This housing, 500,000 a year, joins a battery's twelve-wire lead to a shrouded header with 2 × 6 pins, 0.5 mm square at 2.0 mm pitch. The shroud is 13.3 × 5.7 mm inside and 7.5 mm deep, with a keyway 1.5 mm wide and 1.2 mm deep at each end of one long side; on that side two lips, 5.2 mm apart, begin 6.3 mm above the floor, with undersides 4.5 mm from the pin field's centre plane. Each contact is 1.45 mm wide, 1.2 mm high and 8.3 mm long, with one wall raised to 1.45 mm and a lance that springs out 0.3 mm and ends 5.75 mm from its nose; a thumb must free the plug with at most 25 N, a 20 N pull must not, and the plastic must be V-0.

Flame-retardant PA6 is tough enough for a sprung latch. A two-plate mould parts under the ears, and every cavity, pin hole and lance way lies along the pull, so it needs no slides. The steel that forms the gap behind the latch draws out past the ears, and the body's own draft, which falls back by 0.07 mm toward the nose, would trap it. Over the latch's 5 mm width the body's face therefore leans the other way: from 2.78 mm off the centre plane at the latch's root to 2.70 mm at the ears' top.

The 13 × 5.4 mm body has two ribs for the keyways. Cavities 1.6 mm wide leave 0.4 mm walls at the 2.0 mm pitch, and a slot for the contact's tall wall lets it in one way up only.

The latch is a lever 5 mm wide and 1.07 mm thick, rooted at the nose. Barbs on its flanks ride under the lips and catch by 0.55 mm. Freeing them takes about 4.4 N with moist nylon and 13 N dry. The root strains by 3.1%, or about 4.1% if the lever is pressed on to the body. A 20 N pull puts about 36 MPa on the barbs, which needs a test.

CAD program (FreeCAD, mm):

```python
"""Plug housing."""

import math

import FreeCAD as App
import Part
from FreeCAD import Vector

DRAFT = 0.6
PLAY = 0.1
PITCH, COLUMNS = 2, 6
PLUG_W, PLUG_T, PLUG_L, EAR_W, EAR_T, KEY_W, KEY_H = 13, 5.4, 9.2, 15.2, 1.5, 1.3, 1
CAVITY, CAVITY_DRAFT, KEYWAY_W, NOSE, PIN_HOLE, FUNNEL, LANCE_WAY = 1.6, 0.5, 0.4, 0.6, 0.65, 0.15, (0.95, 0.6)
LATCH_W, LATCH_T, LATCH_GAP, LATCH_ROOT, LATCH_L, THUMB_L, THUMB_H = 5, 1.15, 1.3, 1.15, 8.8, 2, 0.4
LATCH_BARB = 0.6
LATCH_CATCH = 0.55
LATCH_BARB_Z = (2.4, 3.6, 6.2)
LATCH_Y = -PLUG_T / 2 - LATCH_GAP
GAP_LEAN = 0.08  # the body's face behind the latch leans so that the gap's steel draws out past the ears
WAYS = [
    App.Placement(
        Vector((COLUMNS / 2 - 0.5 - column) * PITCH, side * PITCH / 2, 0),
        App.Rotation(Vector(0, 0, 1), 90 - 90 * side),
    )
    for side in (-1, 1)
    for column in range(COLUMNS)
]
STRIP_T = 0.15
CONTACT_L = 8.3
BOX_W = 1.45
BOX_H = 1.2
BOX_Y = (2.6, 3)
PIN_Z = 0.75
LANCE_L = 2.65
LANCE_W = 0.4
CRIMP_Y = [(6, 7.05), (7.4, CONTACT_L)]
LANCE_ROOT = BOX_Y[1] + 0.1
LANCE_X, LANCE_SEAT = BOX_H - LANCE_W / 2 - PIN_Z, NOSE + LANCE_ROOT + LANCE_L + PLAY
JACKET_Z = NOSE + CRIMP_Y[1][0] - 2 * PLAY  # where the wire's insulation ends in the housing


def block(xs, ys, zs, taper=0):
    """A box between two values on each axis; a taper narrows it from the first z to the second."""
    x, y, height = abs(xs[1] - xs[0]) / 2, abs(ys[1] - ys[0]) / 2, abs(zs[1] - zs[0])
    inset = height * math.tan(math.radians(taper))
    # The wedge narrows along y, so it is turned to stand on z
    wedge = Part.makeWedge(-x, 0, -y, inset - y, inset - x, x, height, y, y - inset, x - inset)
    wedge.rotate(Vector(0, 0, 0), Vector(1, 0, 0), 90 if zs[1] > zs[0] else -90)
    wedge.translate(Vector(sum(xs) / 2, sum(ys) / 2, zs[0]))
    return wedge


def prism(outline, width):
    """An outline in y and z, extruded to a width centred on x = 0."""
    points = [Vector(-width / 2, y, z) for y, z in outline]
    return Part.Face(Part.makePolygon(points + points[:1])).extrude(Vector(width, 0, 0))


def plug_cavity():
    """A keyway for the contact's tall wall lets it in one way up only; the mouth is wider, for the crimp on the insulation."""
    side, play, step = CAVITY / 2, (CAVITY - BOX_W) / 2, JACKET_Z - PLAY
    floor = -PIN_Z - play
    return (
        block((floor, BOX_H - PIN_Z + play), (-side, side), (step, NOSE), CAVITY_DRAFT)
        .fuse(block((floor, floor + CAVITY), (-side, KEYWAY_W - side), (step, NOSE), CAVITY_DRAFT))
        .fuse(block((floor, floor + CAVITY), (-side, side), (step, PLUG_L)))
    )


shoulder, face = PLUG_L - EAR_T, LATCH_Y - LATCH_T

plug = block((-PLUG_W / 2, PLUG_W / 2), (-PLUG_T / 2, PLUG_T / 2), (shoulder, 0), DRAFT)
for side in (-1, 1):
    key = block((side * PLUG_W / 2, side * (PLUG_W / 2 - KEY_W)), (-PLUG_T / 2 - KEY_H, 0), (shoulder, 0), DRAFT)
    plug = plug.fuse(key)
plug = plug.fuse(block((-EAR_W / 2, EAR_W / 2), (-PLUG_T / 2, PLUG_T / 2), (shoulder, PLUG_L)))

latch = prism([
    (face + PLAY, 0),
    (-PLUG_T / 2 + 0.2, 0),
    (-PLUG_T / 2 + 0.2, PLUG_L),
    (-PLUG_T / 2, PLUG_L),
    (-PLUG_T / 2 - GAP_LEAN, LATCH_ROOT),
    (LATCH_Y, LATCH_ROOT),
    (LATCH_Y - PLAY, LATCH_L),
    (face - THUMB_H, LATCH_L),
    (face - THUMB_H, LATCH_L - THUMB_L + 0.6),
    (face, LATCH_L - THUMB_L),
], LATCH_W)
# Edges across the latch have their centre at x = 0
thumb_edges = [
    e for e in latch.Edges
    if abs(e.CenterOfMass.x) < 1e-4 and e.CenterOfMass.y < face - THUMB_H + 1e-4
]
latch = latch.makeFillet(0.5, thumb_edges)
root_edges = [
    e for e in latch.Edges
    if abs(e.CenterOfMass.x) < 1e-4 and e.CenterOfMass.z < 1e-4 and e.CenterOfMass.y < LATCH_Y
]
latch = latch.makeFillet(LATCH_T, root_edges)

# A barb on each flank of the latch starts from a point, rides under the header's lips, and catches behind them by LATCH_CATCH
point, lip, catch = LATCH_BARB_Z
barbs = prism([
    (LATCH_Y - PLAY, point),
    (LATCH_Y - PLAY, catch),
    (face + PLAY, catch),
    (face + PLAY + LATCH_CATCH, lip),
], LATCH_W + 2 * LATCH_BARB)
plug = plug.fuse(latch).fuse(barbs).removeSplitter()

pin_hole = Part.makeBox(PIN_HOLE, PIN_HOLE, 2 * NOSE, Vector(-PIN_HOLE / 2, -PIN_HOLE / 2, -NOSE))
lance_way = Part.makeBox(
    LANCE_WAY[0], LANCE_WAY[1], LANCE_SEAT,
    Vector(LANCE_X - LANCE_WAY[0] / 2, (BOX_W - STRIP_T) / 2, 0),
)
mouth = PIN_HOLE / 2 + FUNNEL
funnel = block((-mouth, mouth), (-mouth, mouth), (0, FUNNEL), 45)
cavity = plug_cavity().fuse(pin_hole).fuse(lance_way).fuse(funnel).removeSplitter()
for way in WAYS:
    placed = cavity.copy()
    placed.Placement = way
    plug = plug.cut(placed)

# Two lance ways open to the outside, beside the latch's root
for way in (WAYS[1], WAYS[COLUMNS - 2]):
    x = way.Base.x - LANCE_X
    plug = plug.cut(block((x - LANCE_WAY[0] / 2, x + LANCE_WAY[0] / 2), (-PLUG_T / 2 - PLAY, -PITCH), (0, 2)))

result = plug.removeSplitter()
Part.show(result)
```
